Design the end flange of a winch drum, on the side away from the gear. It keeps the rope on the barrel and anchors the rope's end.

- Datum: the rope-side face, which rests on the barrel's 34 mm shoulder. Beyond it the barrel continues as a 28 mm spigot, 13.5 mm long.
- The frame wall stands 17.5 mm outside the datum, and the drum can drift 0.7 mm toward it.
- A shaft passes parallel to the drum; stay within 75 mm radius.
- The full 5 mm rope reaches 48.5 mm radius. At least 7.5 mm of flange must stand above it.
- The rope's end comes out through the flange near the barrel and loops round an M6 carriage bolt at 30.5 mm radius. The loop lies flat on the outside and, with its clamp, reaches 43.9 mm radius. Clamp and nut stand 13 mm above that surface.
- Outdoor use; 30,000 a year.

Rope packing sideways pushes the rim outward, and a flat sheet would give way easily. I blank the flange from 3 mm S355 and dish it: flat in the middle, then a 37° cone to a rim 132 mm across and 12 mm high. The cone stiffens the rim, and the rim still clears the wall by 4.8 mm after the drum's drift.

The flat must hold the rope's loop and its clamp, which reach 43.9 mm. The bend, with a generous 25 mm radius on the rope side, therefore starts at 44.6 mm. Clamp and nut sit in the hollow and end 16 mm from the datum. The drum's drift leaves 16.8 mm of the 17.5 mm there, so they clear the wall by 0.8 mm.

Three holes are pierced. The 28.2 mm bore slips over the spigot, where a weld joins the two. A 9 mm hole passes the rope. A 6.8 mm square hole grips the carriage bolt's neck, so the nut can be tightened from outside alone.

The 66 mm radius leaves 17.5 mm above the rope.

The model, in CadQuery:

```python
"""Dished flange."""

from math import cos, radians, sin, tan
import cadquery as cq

SPIGOT_D = 28
FLANGE_T = 3
FLANGE_BORE = SPIGOT_D + 0.2
DISH_FLAT_R, DISH_ANGLE, DISH_BEND_R, DISH_D, DISH_H = 53, 37, 25, 132, 12
ROPE_HOLE, ROPE_HOLE_D = (6, 25), 9  # through the dished flange
KEEPER_R = 30.5

slope = radians(DISH_ANGLE)
bend_x = DISH_FLAT_R - DISH_BEND_R * tan(slope / 2)  # where the flat runs into the bend


def bend_end(radius):
    """Where the bend runs into the sloping rim."""
    return bend_x + radius * sin(slope), DISH_BEND_R - radius * cos(slope)


rim_z = (DISH_D / 2 - DISH_FLAT_R) * tan(slope)
rim_x = DISH_FLAT_R - FLANGE_T * tan(slope / 2) + (DISH_H - FLANGE_T) / tan(slope)

flange = (
    cq.Workplane("XZ")
    .moveTo(0, 0)
    .lineTo(bend_x, 0)
    .tangentArcPoint(bend_end(DISH_BEND_R), relative=False)
    .lineTo(DISH_D / 2, rim_z)
    .lineTo(DISH_D / 2, DISH_H)
    .lineTo(rim_x, DISH_H)
    .lineTo(*bend_end(DISH_BEND_R - FLANGE_T))
    .tangentArcPoint((bend_x, FLANGE_T), relative=False)
    .lineTo(0, FLANGE_T)
    .close()
    .revolve(360, (0, 0, 0), (0, 1, 0))
    .faces(">Z")
    .edges(cq.selectors.RadiusNthSelector(-1))
    .fillet(0.5)
)

rope_hole = cq.Workplane("XY").center(*ROPE_HOLE).circle(ROPE_HOLE_D / 2).extrude(FLANGE_T)
keeper_hole = (
    cq.Workplane("XY")
    .center(KEEPER_R, 0)
    .rect(6.8, 6.8)  # the neck of a DIN 603 M6 bolt
    .extrude(FLANGE_T)
    .edges("|Z")
    .fillet(0.5)
)
bore = cq.Workplane("XY").circle(FLANGE_BORE / 2).extrude(FLANGE_T)

result = flange.cut(rope_hole).cut(keeper_hole).cut(bore)
```
